In a hobby robot a sprung arm presses a friction wheel outward against the dome's ring. From its pivot, a fixed 17.9 mm brass sleeve with 10.3 mm between end faces, the gear motor's axis is 44 mm along the rim and 12.7 mm inward, and the spring pulls with 36 N on an M4 post 77 mm along and 1 mm inward. The motor is 51 mm across and hangs below, with a 13 mm pilot and four M4 threads on a 38 mm circle; it gives 1.1 N m, the wheel presses with 45 to 90 N and turns 13 mm above the motor's face, and a fixed face 16 mm behind the pivot must stop the arm once it is pulled 6 degrees inward, in dry rooms, one arm a year.

The arm has to turn on brass for years without grease, so I make it from acetal, which needs no bush. It is routed from sheet that is first skimmed to 10 mm, because raw sheet varies too much for the 10.3 mm gap. That leaves 0.3 mm of end play. The bore is 18 mm on the 17.9 mm sleeve.

The outline is a set of rounds joined by straight tangents, one pass for the cutter. A 14 mm radius leaves 5 mm of wall round the pivot, 30 mm covers the gearbox with 4.5 mm to spare, and 9 mm carries the spring's post.

A small heel of 4 mm radius beside the pivot meets the fixed face at 6 degrees, so the stop costs no extra piece.

The wheel's hub turns 3 mm above the arm. All five M4 heads are countersunk flush.

The part in OpenSCAD (millimetres):

```openscad
// Motor arm. The origin is on the dome's axis, level with the motor's face, and the pivot is at PIVOT;
// x runs along the rim from the pivot toward the motor, y outward, z up toward the wheel.

$fn = 96;
eps = 0.01;

CLEAR_4 = 4.5;
LEAD_IN = 0.5;
SINK_4 = 9.2;  // for wood screws and ISO 10642 heads
TURNTABLE_BORE = 390;
TYRE_BORE = 74;
TYRE_CORD = 3;
TYRE_SQUEEZE = 0.3;
WHEEL_V = TURNTABLE_BORE / 2 - TYRE_BORE / 2 - TYRE_CORD + TYRE_SQUEEZE;
PIVOT = [-44, 168];
ARM_POST = [33, 167];
ARM_T = 10;
ARM_SWING = 6;
ARM_RADII = [14, 30, 9, 4];  // round the pivot, motor, post and heel
BLOCK_STEP = -60;
PIVOT_D = 18;
MOTOR_PILOT = 13;
MOTOR_BOLT_R = 19;

// A place on a plate or ring.
function polar(r, angle) = [r * sin(angle), r * cos(angle)];

MOTOR_SCREWS = [for (a = [45:90:315]) polar(MOTOR_BOLT_R, a)];
ARM_SCREWS = [for (p = MOTOR_SCREWS) [0, WHEEL_V] + p];

// meets the fixed face, at x = BLOCK_STEP, when the wheel is pulled off the ring
module heel() {
    translate(PIVOT)
        rotate(ARM_SWING)
            translate([BLOCK_STEP - PIVOT[0] + ARM_RADII[3], -16])
                circle(ARM_RADII[3]);
}

module motor_end() {
    translate([0, WHEEL_V]) circle(ARM_RADII[1]);
}

// straight sides, tangent to the round ends
module outline() {
    hull() {
        heel();
        motor_end();
        translate(PIVOT) circle(ARM_RADII[0]);
    }
    hull() {
        motor_end();
        translate(ARM_POST) circle(ARM_RADII[2]);
    }
}

// A through hole with a 90 degree countersink in the top face.
module countersunk_hole(r, sink_r) {
    translate([0, 0, -eps])
        cylinder(r = r, h = ARM_T + 2 * eps);
    translate([0, 0, ARM_T - (sink_r - r)])
        cylinder(r1 = r, r2 = sink_r + eps, h = sink_r - r + eps);
}

difference() {
    linear_extrude(ARM_T) outline();
    translate(PIVOT)
        countersunk_hole(PIVOT_D / 2, PIVOT_D / 2 + LEAD_IN);
    translate([0, WHEEL_V, -eps])
        cylinder(d = MOTOR_PILOT + 0.25, h = ARM_T + 2 * eps);
    for (p = concat(ARM_SCREWS, [ARM_POST]))
        translate(p)
            countersunk_hole(CLEAR_4 / 2, SINK_4 / 2);
}
```
